The rear end of a servo motor is closed by this cover, which comes off whenever the encoder is serviced. It sits on a housing rim 87 mm wide at the cheeks and 71 mm at the top, running from y = −43.5 to 44.3 about the shaft axis; cover and gasket stop at 42.3. M3.5 threads lie in the rim at (±29.7, 34.2) and (±39.6, −23.2). Between the two goes a 1 mm foam gasket that must be squeezed to 0.7 mm, no more and no less, however hard the screws are driven. The encoder and its plugs stay 1.9 mm below the rim, and the cover may rise 30 mm above it. It has to stand knocks and shed some heat. The yearly quantity is 10,000.

Knocks and heat call for metal, and 10,000 a year pays for a die. The cover is cast in A380 with a 1.6 mm wall and every hole cored, so it needs tumbling and paint but no machining.

The squeeze is set by four stand-offs, 6 mm across and 0.7 mm high, cast round the screw holes. They land on the housing's rim, and further tightening loads metal instead of foam. The holes taper to 3.9 mm, which clears the M3.5 screws.

A flat plate would clear the encoder. The middle is raised into a dome, 62.6 mm across and rising 7.5 mm above the plate, because a curved shell is much stiffer than a flat one of the same thickness. A low bead, 1.3 mm high, runs round it. The rim's sides have 3 degrees of draft and its outer edge is rounded by 0.6 mm.

CAD program (build123d, mm):

```python
"""Encoder cover: x and y from the shaft axis, z outward from the plate's underside, which lies 0.7 above the housing's rim."""

from itertools import combinations
from math import radians, tan
from build123d import *

STOCK = 0.5  # machining stock on the rear housing's casting, used here only to find its rim's outline; the cover has none
HOUSING_AF = 88.6
HOUSING_D = 86
RIB_SPAN = 56
REAR_L = 35.5
REAR_STEP = 0.25
REAR_DRAFT = 0.9
PAD_W, CHEEK_TOP, FOOT_W, FOOT_SLOPE = 72.6, 17.9, 33, 24
GASKET_SET = 0.7
STANDOFF_D = 6
COVER_T, COVER_TOP, COVER_EDGE = 1.6, 42.3, 0.6
BEAD_D, BEAD_W, BEAD_H = 71.8, 3, 1.3
DOME_D, DOME_H, DOME_KNEE = 62.6, 9.1, (26.5, 6.2)
COVER_SCREWS = [(side * x, y) for x, y in ((29.7, 34.2), (39.6, -23.2)) for side in (1, -1)]
COVER_HOLE = 3.9


def drafted(plan, start, end, angle):
    """A prism from z = start to z = end, whose sides lean in by the draft angle."""
    with BuildPart() as prism:
        extrude(Pos(Z=start) * plan, end - start, dir=(0, 0, 1))
        sides = [face for face in prism.faces() if abs(face.normal_at().Z) < 0.1]
        draft(sides, Plane((0, 0, start), z_dir=(0, 0, end - start)), angle)
    return prism.part


REAR_TAPER = REAR_STEP + (REAR_L + STOCK) * tan(radians(REAR_DRAFT))  # what step and draft take off each side


def rear_plan(inset, top, lugs=False):
    """Outline of the rear housing, inset all round: connector pad, two cheeks and a foot, or with the screw lugs of its joint plate."""
    side, pad, ring, low = HOUSING_AF / 2 - inset, PAD_W / 2 - inset, HOUSING_D / 2 - inset, inset - RIB_SPAN / 2
    foot = FOOT_W / 2 - inset * tan(radians(45 - FOOT_SLOPE / 2))
    spread = 12 * tan(radians(FOOT_SLOPE))
    with BuildSketch() as plan:
        Circle(ring)
        Rectangle(HOUSING_AF, HOUSING_AF, align=(Align.CENTER, Align.MIN), mode=Mode.SUBTRACT)
        Rectangle(2 * pad, top, align=(Align.CENTER, Align.MIN))
        with Locations((0, low)):
            Rectangle(2 * side, (RIB_SPAN / 2 if lugs else CHEEK_TOP) - inset - low, align=(Align.CENTER, Align.MIN))
        if lugs:
            Rectangle(RIB_SPAN, side, align=(Align.CENTER, Align.MAX))
        else:
            Polygon((-foot, -side), (foot, -side), (foot + spread, 12 - side), (-foot - spread, 12 - side), align=None)
        ends = [(edge @ end, edge % end) for edge in plan.edges() for end in (0, 1)]
        corners = [a for (a, into), (b, out) in combinations(ends, 2) if (a - b).length < 0.001 and into.cross(out).length > 0.05]
        fillet([plan.vertices().sort_by_distance(corner)[0] for corner in corners], 2)
    return plan.sketch


def dome(wall):
    rim, (knee_r, knee_z), top = DOME_D / 2 - wall, DOME_KNEE, DOME_H - wall
    knee = (knee_r - 0.3 * wall, knee_z - 0.95 * wall)
    with BuildSketch(Plane.XZ) as half:
        with BuildLine():
            crown = TangentArc((0, top), knee, tangent=(1, 0))
            TangentArc(knee, (rim, COVER_T - wall), tangent=crown % 1)
            Polyline((rim, COVER_T - wall), (0, COVER_T - wall), (0, top))
        make_face()
    return half.sketch

with BuildPart() as cover:
    add(drafted(rear_plan(REAR_TAPER, COVER_TOP), 0, COVER_T, 3))
    fillet(cover.faces().sort_by(Axis.Z)[-1].edges(), COVER_EDGE)
    revolve(dome(0), Axis.Z)
    with BuildSketch(Plane.XZ):  # bead round the dome
        with BuildLine():
            ThreePointArc(((BEAD_D - BEAD_W) / 2, COVER_T), (BEAD_D / 2, COVER_T + BEAD_H), ((BEAD_D + BEAD_W) / 2, COVER_T))
            Line(((BEAD_D + BEAD_W) / 2, COVER_T), ((BEAD_D - BEAD_W) / 2, COVER_T))
        make_face()
    revolve(axis=Axis.Z)
    revolve(dome(COVER_T), Axis.Z, mode=Mode.SUBTRACT)
    with Locations(*[(x, y, -GASKET_SET) for x, y in COVER_SCREWS]):
        Cone(STANDOFF_D / 2 - 0.03, STANDOFF_D / 2, GASKET_SET, align=(Align.CENTER, Align.CENTER, Align.MIN))
        Cone(COVER_HOLE / 2 + 0.1, COVER_HOLE / 2, GASKET_SET + COVER_T, align=(Align.CENTER, Align.CENTER, Align.MIN), mode=Mode.SUBTRACT)

result = cover.part
```
